Conductive carbon dust must stay out of a control cabinet, and this piece closes its bottom. The cabinet's walls are one folded wrap of 3 mm mild steel, 760 mm wide and 297 deep, with outside bend radii of 7.5 mm. The cabinet, about 80 kg in all, stands on a 15 mm shelf and rides on a carriage at 1 m/s². From the floor's centre, the shelf has M8 threads at ±340 and ±80 mm, and three openings of 106 mm at −125, 0 and +125 mm across. Over each opening a sealed cable entry plate, 120 mm square, is screwed down from inside into M5 threads at ±50 mm each way. Ten a year.

A welded seam keeps dust out better than a flange and sealant, so the floor is a flat sheet in the wrap's own steel and thickness: S235, 3 mm. It covers the whole 760 × 297 mm, and its 7.5 mm corners follow the bends, so the weld runs along one even edge. The shelf carries the weight, which is why the sheet needs no ribs.

The three openings are 106 mm, like the shelf's. That leaves 19 mm of sheet between neighbours and a 7 mm rim under each side of an entry plate for its gasket. The screws only pass through: 9 mm holes for M8 and 5.5 mm for M5, so the threads stay in the thick shelf and one screw clamps plate, floor and shelf together. Everything is laser-cut in one go, and the sheet is powder-coated after welding.

The model, in build123d:

```python
"""Cabinet floor."""

import math
from typing import NamedTuple
from build123d import *

CLEARANCE = {3: 3.4, 4: 4.5, 5: 5.5, 6: 6.6, 8: 9, 10: 11, 12: 13.5, 14: 15.5, 16: 17.5, 20: 22, 24: 26}  # ISO 273
PITCH = {3: 0.5, 4: 0.7, 5: 0.8, 6: 1, 8: 1.25, 10: 1.5, 12: 1.75, 14: 2, 16: 2, 20: 2.5, 24: 3, 36: 3, 45: 1.5}


def grid(xs, ys):
    return tuple((x, y) for x in xs for y in ys)


def both(size):
    return -size, size


def facing(way, level, u=0, v=0):
    """The plane that looks along way at that level; u and v are its origin's other two coordinates, in the order x, y, z."""
    sign = 1 if way[0] == "+" else -1
    origin, x_dir, z_dir = {"X": ((level, u, v), (0, 1, 0), (sign, 0, 0)), "Y": ((u, level, v), (1, 0, 0), (0, sign, 0)), "Z": ((u, v, level), (1, 0, 0), (0, 0, sign))}[way[1]]
    return Plane(origin, x_dir, z_dir)


class Bolts(NamedTuple):
    """A set of screws: thread, length, the thickness that they clamp, and their pattern. Cap screws are class 12.9; all screws and studs go in with thread locker."""
    d: int
    length: int
    grip: float
    points: tuple = ((0, 0),)
    kind: str = "Screw"

    @property
    def depth(self):
        return math.ceil(self.length - self.grip + 2 * PITCH[self.d])


class Case(NamedTuple):
    """A sheet enclosure: x across, y up, z from its back to its door."""
    w: int
    h: int
    depth: int


SHEET = 3
CABINET = Case(760, 760, 300)
CABINET_BOLTS = Bolts(8, 16, SHEET, grid(both(340), both(80)))
ENTRY_PLATES = {"Power entry plate": (-125, 0), "Harness entry plate": (0, 0), "Signal entry plate": (125, 0)}
CABINET_PORTS = tuple(ENTRY_PLATES.values())
CABINET_PORT_D = 106
ENTRY_PLATE = (120, 120, 14)
ENTRY_BOLTS = Bolts(5, 25, ENTRY_PLATE[2] + SHEET, grid(both(50), both(50)))


def outline(points, plane=Plane.XY):
    """A face through corners (x, y) or (x, y, radius)."""
    with BuildSketch(mode=Mode.PRIVATE) as sketch:
        area = sum(a[0] * b[1] - b[0] * a[1] for a, b in zip(points, [*points[1:], points[0]]))
        Polygon(*(p[:2] for p in (points if area > 0 else points[::-1])), align=None)
        for x, y, radius in (p for p in points if len(p) > 2):
            fillet(sketch.vertices().sort_by_distance((x, y, 0))[0], radius)
    return plane * sketch.sketch.face()


def oblong(w, h, radius=0, plane=Plane.XY):
    return outline([(x * w / 2, y * h / 2, *([radius] if radius else [])) for x, y in ((1, 1), (-1, 1), (-1, -1), (1, -1))], plane)


def boss(d, z0, z1, plane=Plane.XY, points=((0, 0),), mode=Mode.ADD):
    add([plane * Solid.make_cylinder(d / 2, abs(z1 - z0), Plane((x, y, min(z0, z1)))) for x, y in points], mode=mode)


def bore(d, z0, z1, plane=Plane.XY, points=((0, 0),)):
    boss(d, z0, z1, plane, points, Mode.SUBTRACT)


def clear(bolts, plane, above=0, sink=0):
    """Clearance holes under the plane that the heads bear on, and counterbores sink deep over it."""
    bore(CLEARANCE[bolts.d], -bolts.grip, above, plane, bolts.points)
    if sink:
        bore(1.5 * bolts.d + 3, 0, sink, plane, bolts.points)


def case_end(case):
    extrude(oblong(case.w, case.depth - SHEET, 2.5 * SHEET), SHEET)


with BuildPart() as floor:
    case_end(CABINET)
    bore(CABINET_PORT_D, 0, SHEET, points=CABINET_PORTS)
    clear(CABINET_BOLTS, facing("+Z", SHEET))
    for at in CABINET_PORTS:
        clear(ENTRY_BOLTS, facing("+Z", SHEET, *at))

result = floor.part
```
